- Anchors the end of an overhead 10 kV conductor round a porcelain insulator.
- Insulator: an upright neck 60 mm in diameter, with a groove 26 mm high.
- Line clamp: its face is 460 mm from the neck's axis, measured along a line that dips 11° from the neck. It has two bores of 7.9 mm, 20 mm apart side by side and 60 mm deep.
- The part is laid round the neck on site and tied there with soft wire, on the neck and on both sides close to it.
- A jumper and an arrester lead are clamped to it near the neck.
- Pull 300 N, current 3.64 A. Outdoors, bare. 600 a year.

The clamp's bores fix the rod at 7.9 mm. Pure aluminium, grade 1350, suits the job: it conducts well, matches an aluminium line and bends round a neck by hand. Each leg takes half the pull, 150 N over 49.5 mm², or 3 MPa. Where the legs start to dip, though, the line of pull passes 14 mm below them: 150 N there makes 2.1 N m, which on a section modulus of 49 mm³ adds 43 MPa. Annealed 1350 yields at about 28 MPa, so the skin of the rod gives there. The whole section would yield only at 2.3 N m, and the lever shrinks as the bend opens. The legs settle a little toward the line of pull, and soft metal is still enough.

One rod makes the whole piece, with no joint in the pull. Half a turn with an inner radius of 30 mm lies snugly on the neck.

The legs first run parallel, 68 mm apart, to about 55 mm from the axis. That gives the tie wire a straight length to wind on. They then close to 20 mm and dip to meet the clamp, in bends of 200 mm radius. The ends run straight and parallel for the full 60 mm of the bores.

The part in CadQuery (millimetres):

```python
"""Line loop."""

from math import cos, radians, sin, tan
import cadquery as cq

IN = 25.4
NECK_R = 30
LINE_D, LINE_DIP, LINE_GAP = 5 / 16 * IN, 11, 20
LINE_WAY = cq.Vector(cos(radians(LINE_DIP)), 0, -sin(radians(LINE_DIP)))
LOOP_R = NECK_R + LINE_D / 2
LOOP_LEG = 80
CLAMP_AT = 460
CLAMP_GRIP = 60
Y = cq.Vector(0, 1, 0)


def course(corners, radii):
    """A line through the corners, rounded at each by its radius."""
    stops = []
    for k, (p, r) in enumerate(zip(corners, radii)):
        if not r:
            stops.append([p])
            continue
        back, on = (corners[k - 1] - p).normalized(), (corners[k + 1] - p).normalized()
        half = back.getAngle(on) / 2
        stops.append([p + back * (r / tan(half)), p + (back + on).normalized() * (r / sin(half) - r), p + on * (r / tan(half))])
    edges = []
    for k, stop in enumerate(stops):
        if len(stop) == 3:
            edges.append(cq.Edge.makeThreePointArc(*stop))
        if k < len(stops) - 1:
            ahead = stops[k + 1][0]
            if (ahead - stop[-1]).Length > 1e-6:
                edges.append(cq.Edge.makeLine(stop[-1], ahead))
    return cq.Wire.assembleEdges(edges)


def loop_line():
    """The line's dead end: half a turn round the back of the neck, both legs in the clamp."""
    legs = [
        [
            cq.Vector(-LOOP_R, s * LOOP_R, 0),
            cq.Vector(LOOP_LEG, s * LOOP_R, 0),
            *[LINE_WAY * (CLAMP_AT + far) + Y * (s * LINE_GAP / 2) for far in (-30, CLAMP_GRIP)],
        ]
        for s in (1, -1)
    ]
    radii = [LOOP_R, 200, 200, 0]
    return course(legs[0][::-1] + legs[1], radii[::-1] + radii)


path = loop_line()
d = LINE_D

result = (
    cq.Workplane(cq.Plane(origin=path.positionAt(0), normal=path.tangentAt(0)))
    .circle(d / 2)
    .sweep(path, transition="transformed")
)
```
